An upright servo motor drives a gear in a greased housing below it. Grease must not climb into the motor. Design the piece that holds the shaft seal between them.

All depths are from the motor's mounting face, downward:
- Housing bore 95 mm to a depth of 10 mm, then 68 mm to a depth of 24 mm.
- The motor's spigot fills the upper bore to a depth of 5 mm.
- A 35 mm hub turns in the middle at up to 3,400 rpm; its lip seal is 35 × 52 × 7.
- The pinion below the hub is 64 mm across. Motor and pinion must lift out together.
- The joint to the housing is closed by an O-ring of 2 mm cord.
- 300 a year.

A 64 mm pinion can't pass a 52 mm seal seat, so the seat can't be cut in the housing. It goes into a loose ring that sits above the pinion and lifts out with the motor.

The ring has a flange 94.5 mm across and 4.7 mm thick. It rests on the ledge at 10 mm depth and leaves 0.3 mm under the motor's spigot, so the motor still seats on its own face. Below, a 67.9 mm neck, 13 mm long, enters the 68 mm bore and ends 1 mm short of its lower end. Its groove leaves 1.6 mm to the bore, which squeezes the 2 mm cord by about a fifth.

The seal is pressed in from below, 7.5 mm deep, against a shoulder with a 44 mm bore. The ring carries almost no load, so it is turned from 6061-T6 bar, which cuts quickly and needs no coating in grease.

The model, in CadQuery:

```python
"""Seal ring. z = 0 is the lower face of the motor's spigot, 5 mm below the mounting face, and +z points up to the motor."""

import cadquery as cq

SEAL_RING_D = 68
LARGE_MOTOR_SPIGOT = 95
INPUT_SEAL = (35, 52, 7)
GROOVE_DEEP = 1.6
GROOVE_W = 2.7

SEAL_RING_Z = -11

# Pilot and flange, bored for the seal from below
ring = (
    cq.Workplane("XY", origin=(0, 0, -18))
    .circle((SEAL_RING_D - 0.1) / 2)
    .extrude(18 - 5)
    .faces(">Z")
    .workplane()
    .circle((LARGE_MOTOR_SPIGOT - 0.5) / 2)
    .extrude(5 - 0.3)
    .faces("<Z")
    .workplane()
    .cboreHole(44, INPUT_SEAL[1], 18 - 10.5)
)

ring = ring.faces("<Z").edges().chamfer(0.5)
ring = ring.edges(cq.selectors.RadiusNthSelector(-1)).chamfer(0.5)

# An O-ring's groove in the pilot, with its middle at SEAL_RING_Z
groove = (
    cq.Workplane("XY", origin=(0, 0, SEAL_RING_Z - GROOVE_W / 2))
    .circle(SEAL_RING_D / 2 + 1)
    .circle(SEAL_RING_D / 2 - GROOVE_DEEP)
    .extrude(GROOVE_W)
)

result = ring.cut(groove)
```
